This part carries a 0.74 kg classroom microscope on a table and houses its battery. Datum: table top, below the hinge axis; x runs backwards, y sideways.
- Hinge axis at z = 47. Between two friction washers, the arm fills 14 mm. A 5 mm bolt clamps it with 570 N; its springs and its 12 mm nut seat 22.6 mm apart.
- Upright, the arm's tail has its flat back at x = -0.5, down to z = 28.5, and pushes back with 320 N.
- At 45 degrees the arm's back, a 62 mm arc about x = -3.4, z = 99.2, must be stopped; it presses down with 520 N about 12 mm behind the hinge. The centre of gravity is then at x = 14.
- A lamp unit turns about x = -34.5, z = 38, reaching 19.7 mm, and swings 15 degrees sideways.
- Inside: a battery tray 32.4 x 55.8 x 14.8 mm centred at x = 8.4, held by M2.5 screws at y = ±10, and a grommet for a 4 mm hole in 1 mm panel at x = -6.6.
- A 0.6 mm steel cover closes the underside behind x = -25. Its lower face is at z = 2.2, and three M2.5 screws hold it, at x = 38, y = 0 and at x = -19, y = ±24.
- 20,000 a year.

A hollow body with two uprights and bosses, 20,000 times a year, is a zinc die casting, painted. Zinc also puts weight low down.

The plan is a horseshoe, 108 x 72 mm. Its opening lets the lamp unit hang below the 20 mm deck, and its heel reaches x = 47, 33 mm behind the centre of gravity at full tilt. The underside is relieved by 0.5 mm in the middle, so it stands on heel and toes.

Walls are 1.5 mm and the deck 1.4 mm, with 1 degree of draft. The uprights are cored from below. Their inner faces are milled 14 mm apart, and the bolt's seats spot-faced at 22.6 mm.

The tilt stops are a 3 mm rib and a post on the deck, clear of the uprights, which the bolt pulls inwards. The post is 2.8 x 3 mm at its top and stands 7.6 mm above the rib. The arc meets it at a slant of 14 degrees, so 520 N down brings 130 N backwards: some 240 MPa at its root, near zinc's yield, if friction doesn't help. Post and thin deck must be tested.

Tray screws go up into the uprights, where there is depth for 5.5 mm of thread.

The model, in CadQuery:

```python
"""Base."""

from math import acos, atan2, cos, degrees, hypot, radians, sin, tan
import cadquery as cq

PITCH = {1.6: 0.35, 2: 0.4, 2.5: 0.45, 3: 0.5, 4: 0.7}
BASE_H, BASE_HEEL, BASE_WALL, BASE_DECK, BASE_DRAFT = 20, 47, 1.5, 1.4, 1
BASE_ARCS = [(30, 61), (60, 18), (190, 19.5), (12.5, 81.5), (5.5, 95), (100, -13), (35, -25)]
FOOT_H, FOOT_FROM, FOOT_TO = 0.5, -37, 17
HINGE_Z, HINGE_D, HINGE_SEAT_Y, HINGE_SEAT_D = 47, 5, 11.3, 12.5
UPRIGHT_R, UPRIGHT_HEAD, UPRIGHT_FRONT, UPRIGHT_BACK, UPRIGHT_Y = 10.7, (0.7, 47.5), -10.4, 19.2, 13.6
UPRIGHT_CORE_X, UPRIGHT_CORE = -1.5, (13, 3.8, 16)  # length, width and height of the core in each upright
TILT_MAX = 45
STOP_W, STOP_RIB_Z, STOP_POST, STOP_POST_Z = 3, 31.5, (10.5, 13.3), 40  # tilt stops: a rib and its post stand free of the uprights, which the bolt can draw in
CHEEK_Y, CHEEK_CAST, CHEEK_CUTTER, CHEEK_FOOT = 7, 6.6, 63, 38  # the uprights' inner faces, milled and as cast
BOSS_D, BOSS_TAP = 6, 5.5  # screw bosses under the deck
COVER_Z = 2.2
COVER_T = 0.6
COVER_SCREWS = [(38, 0), (-19, 24), (-19, -24)]
LEAD_AT = (-6.6, 0)
LEAD_HOLE = 4
GROMMET_D = 6.5
GROMMET_PANEL = 1
TRAY_X = 8.4
TRAY_SCREW_Y = 10
TRAY_Z = BASE_H - BASE_DECK
ARM_W = 12
OUTER_C = (-39.3, 34.5)
OUTER_R = 62
TAIL_BACK = -0.5


def polar(r, angle, centre=(0, 0)):
    return (centre[0] + r * cos(radians(angle)), centre[1] + r * sin(radians(angle)))


def along_arc(at, heading, r, angle):
    """The point reached from at by turning through angle (positive is to the left) on radius r."""
    left = 90 if angle > 0 else -90
    return polar(r, heading - left + angle, polar(r, heading + left, at))


def tapped(at, d, depth):
    """The cutter for a tapped hole going up from at, with the drill's point."""
    drill, end = d - PITCH[d], depth + 1.5 * PITCH[d] + 0.1
    return (
        cq.Workplane("XZ", origin=at)
        .moveTo(0, 0)
        .lineTo(d / 2, 0)
        .lineTo(d / 2, depth)
        .lineTo(drill / 2, depth)
        .lineTo(drill / 2, end)
        .lineTo(0, end + 0.3 * drill)
        .close()
        .revolve(360, (0, 0, 0), (0, 1, 0))
    )


def base_outline():
    points, heading = [(BASE_HEEL, 0)], 90  # ends of the arcs, with their middles in between
    for r, angle in BASE_ARCS:
        at = points[-1]
        points += [along_arc(at, heading, r, angle * t) for t in (0.5, 1)]
        heading += angle
    at = points[-1]
    r = at[1] / cos(radians(heading))
    points += [along_arc(at, heading, r, (270 - heading) * t) for t in (0.5, 1)]
    points += [(x, -y) for x, y in reversed(points[:-1])]
    plan = cq.Workplane("XY").moveTo(*points[0])
    for middle, end in zip(points[1::2], points[2::2]):
        plan = plan.threePointArc(middle, end)
    return plan.close()


BACK_ARC = polar(hypot(*OUTER_C), degrees(atan2(OUTER_C[1], OUTER_C[0])) - TILT_MAX, (0, HINGE_Z))  # centre (x, z) of the arm's back, at full tilt
BASE_TAPS = [*[(x, y, COVER_Z + COVER_T) for x, y in COVER_SCREWS], *[(TRAY_X, s * TRAY_SCREW_Y, TRAY_Z) for s in (-1, 1)]]


def upright():
    top = UPRIGHT_HEAD[1] + UPRIGHT_R + 1
    feet = [(x, BASE_H - 1) for x in (UPRIGHT_BACK, UPRIGHT_FRONT)]
    ends = []
    for foot, side in zip(feet, (1, -1)):
        way = (foot[0] - UPRIGHT_HEAD[0], foot[1] - UPRIGHT_HEAD[1])
        ends.append(polar(UPRIGHT_R, degrees(atan2(way[1], way[0]) + side * acos(UPRIGHT_R / hypot(*way))), UPRIGHT_HEAD))
    section = (
        cq.Workplane("YZ")
        .polyline([
            *[(CHEEK_CAST + (z - HINGE_Z) * tan(radians(0.8)), z) for z in (top, 0)],
            *[(UPRIGHT_Y - (z - BASE_H) * tan(radians(2)), z) for z in (0, top)],
        ])
        .close()
        .extrude(2 * UPRIGHT_BACK, both=True)
    )
    return (
        cq.Workplane("XZ")
        .moveTo(*ends[0])
        .lineTo(*feet[0])
        .lineTo(*feet[1])
        .lineTo(*ends[1])
        .threePointArc(polar(UPRIGHT_R, 90, UPRIGHT_HEAD), ends[0])
        .close()
        .extrude(2 * UPRIGHT_Y, both=True)
        .intersect(section)
        .faces(">Y")
        .edges("not <Z")
        .fillet(1)
    )


def tilt_stops():
    """The arm's tail meets the rib's front when it is upright, and its back lies on the post at full tilt."""
    stops = cq.Workplane("XY")
    for (front, back), top in (((TAIL_BACK, STOP_POST[1]), STOP_RIB_Z), (STOP_POST, STOP_POST_Z)):
        section = cq.Sketch().rect(back - front, STOP_W).vertices().fillet(0.5)
        stops = stops.add(
            cq.Workplane("XY", origin=((front + back) / 2, 0, top))
            .placeSketch(section)
            .extrude(BASE_H - 1 - top, taper=-1)
        )
    arm = cq.Workplane("XZ").center(*BACK_ARC).circle(OUTER_R).extrude(ARM_W / 2, both=True)
    return stops.combine().cut(arm)


def base_casting():
    base = base_outline().extrude(BASE_H, taper=BASE_DRAFT).faces(">Z").edges().fillet(0.6)
    cavity = (
        base_outline()
        .offset2D(-BASE_WALL)
        .extrude(TRAY_Z, taper=BASE_DRAFT * 1.3)
        .faces(">Z")
        .edges()
        .fillet(0.5)
    )
    foot_gap = cq.Workplane("XY", origin=((FOOT_FROM + FOOT_TO) / 2, 0, 0)).box(
        FOOT_TO - FOOT_FROM, 4 * BASE_HEEL, FOOT_H, centered=(True, True, False)
    )
    base = base.cut(cavity).cut(foot_gap)

    cheek = upright()
    base = base.union(cheek).union(cheek.mirror("XZ")).union(tilt_stops())
    deck = base.faces("|Z").filter(lambda f: abs(f.Center().z - BASE_H) < 0.1).val()
    base = base.newObject([e for foot in deck.innerWires() for e in foot.Edges()]).fillet(0.7)

    for x, y, z in BASE_TAPS[:3]:
        base = base.union(
            cq.Workplane(obj=cq.Solid.makeCone(BOSS_D / 2, BOSS_D / 2 + 0.02 * (TRAY_Z - z), TRAY_Z - z, cq.Vector(x, y, z)))
        )

    cores = (
        cq.Workplane("XY", origin=(0, 0, TRAY_Z))
        .pushPoints([(UPRIGHT_CORE_X, s * TRAY_SCREW_Y) for s in (-1, 1)])
        .slot2D(*UPRIGHT_CORE[:2])
        .extrude(UPRIGHT_CORE[2], taper=1.5)
        .faces(">Z")
        .edges()
        .fillet(0.8)
    )
    lead = cq.Vector(*LEAD_AT, TRAY_Z)
    lead_hole = cq.Solid.makeCone(LEAD_HOLE / 2 + 0.06, LEAD_HOLE / 2, BASE_DECK, lead)
    grommet_seat = cq.Solid.makeCone(GROMMET_D / 2 + 0.2, GROMMET_D / 2 + 0.1, BASE_DECK - GROMMET_PANEL, lead)
    return base.cut(cores).cut(cq.Workplane(obj=lead_hole)).cut(cq.Workplane(obj=grommet_seat))


base = base_casting()
base = base.cut(
    cq.Workplane("XZ")
    .center(0, CHEEK_FOOT + CHEEK_CUTTER / 2)
    .circle(CHEEK_CUTTER / 2)
    .extrude(CHEEK_Y, both=True)
)
for side in (-1, 1):
    base = base.cut(
        cq.Workplane("XZ", origin=(0, side * HINGE_SEAT_Y, HINGE_Z))
        .circle(HINGE_SEAT_D / 2)
        .extrude(-side * 2)
    )
base = base.cut(cq.Workplane("XZ").center(0, HINGE_Z).circle(HINGE_D / 2).extrude(UPRIGHT_Y, both=True))
for at in BASE_TAPS:
    base = base.cut(tapped(at, 2.5, BOSS_TAP))

result = base
```
